A vibrating mesh disc sprays water from the tank of a window cleaning robot, and this part holds it on the tank. The tank's face is flat polycarbonate, 1.8 mm thick, with an 11 mm square hole; the joint must be watertight. A 6 mm fibre wick comes through the hole and has to touch the mesh. The disc is 16 mm across and 0.7 mm thick. It lies between two O-rings, 13 x 1.5 mm, each to be squeezed to 1.2 mm. A retainer presses on them with a round foot, 16.1 mm across, that reaches 1.4 mm below its flange; it is held by two 2.2 mm screws, 25 mm apart. The disc's two thin leads leave sideways. There are two per robot, so 100,000 a year.

The stack decides the depth: two O-rings at 1.2, the disc at 0.7 and the retainer's foot at 1.4 make 4.5 mm. With a 1 mm floor the seat is 5.5 mm high, and the retainer's flange lands on it just as the O-rings reach their squeeze.

It is injection moulded in polycarbonate so that it welds to the tank. A round ridge, 0.3 mm high at a radius of 8.6 mm, melts into the face; it lies outside the corners of the square hole. A square spigot of 10.8 mm keeps the seat from turning while it is welded.

The pocket is 16.3 mm wide at its floor. The wick's hole is 5.8 mm, so the 6 mm wick is gripped. Two ears hold 1.9 mm pilots, wide enough not to crack the polycarbonate, and a 2.8 mm slot lets the leads out.

CAD program (CadQuery, mm):

```python
"""Atomiser seat."""

import cadquery as cq

DRAFT, LEAN = 1, 0.7  # degrees: on walls, and on ribs, bosses and bores
SMALL_BOSS_D = 4.6
SMALL_HARD_PILOT = 1.9
RIDGE_W = 0.5
RIDGE_H = 0.3
WICK_D = 6
WICK_GRIP = 0.2
DISC_D = 16
SEAT_D = 20
SEAT_FLOOR = 1
SEAT_H = 5.5
FEED_W = 11
RETAINER_SCREW_X = 12.5


def at_z(z):
    return cq.Workplane("XY", origin=(0, 0, z))


screws = [(s * RETAINER_SCREW_X, 0) for s in (-1, 1)]
ear_w = SMALL_BOSS_D + 0.4
ears = at_z(0).slot2D(2 * RETAINER_SCREW_X + ear_w, ear_w).extrude(SEAT_H, taper=LEAN)
seat = at_z(0).circle(SEAT_D / 2).extrude(SEAT_H, taper=LEAN).union(ears)

# a square spigot locates it for welding
spigot = at_z(0).rect(FEED_W - 0.2, FEED_W - 0.2).extrude(-1.2).edges("|Z").fillet(1.5)
seat = seat.union(spigot)

ridge = SEAT_D / 2 - 1.4
seat = seat.union(
    cq.Workplane("XZ")
    .polyline([(ridge - RIDGE_W / 2, 0), (ridge - 0.05, -RIDGE_H), (ridge + 0.05, -RIDGE_H), (ridge + RIDGE_W / 2, 0)])
    .close()
    .revolve(360, (0, 0, 0), (0, 1, 0))
)

seat = (
    seat
    .cut(at_z(SEAT_FLOOR).circle((DISC_D + 0.3) / 2).extrude(SEAT_H - SEAT_FLOOR, taper=-LEAN))
    .cut(at_z(-1.2).circle((WICK_D - WICK_GRIP) / 2).extrude(SEAT_FLOOR + 1.2))
    .cut(at_z(SEAT_H).pushPoints(screws).circle(SMALL_HARD_PILOT / 2).extrude(-SEAT_H, taper=LEAN))
)

# way out for the disc's leads
leads = at_z(SEAT_FLOOR).center(0, SEAT_D / 2).rect(2.8, SEAT_D).extrude(SEAT_H, taper=-DRAFT)
seat = seat.cut(leads)

result = seat
```
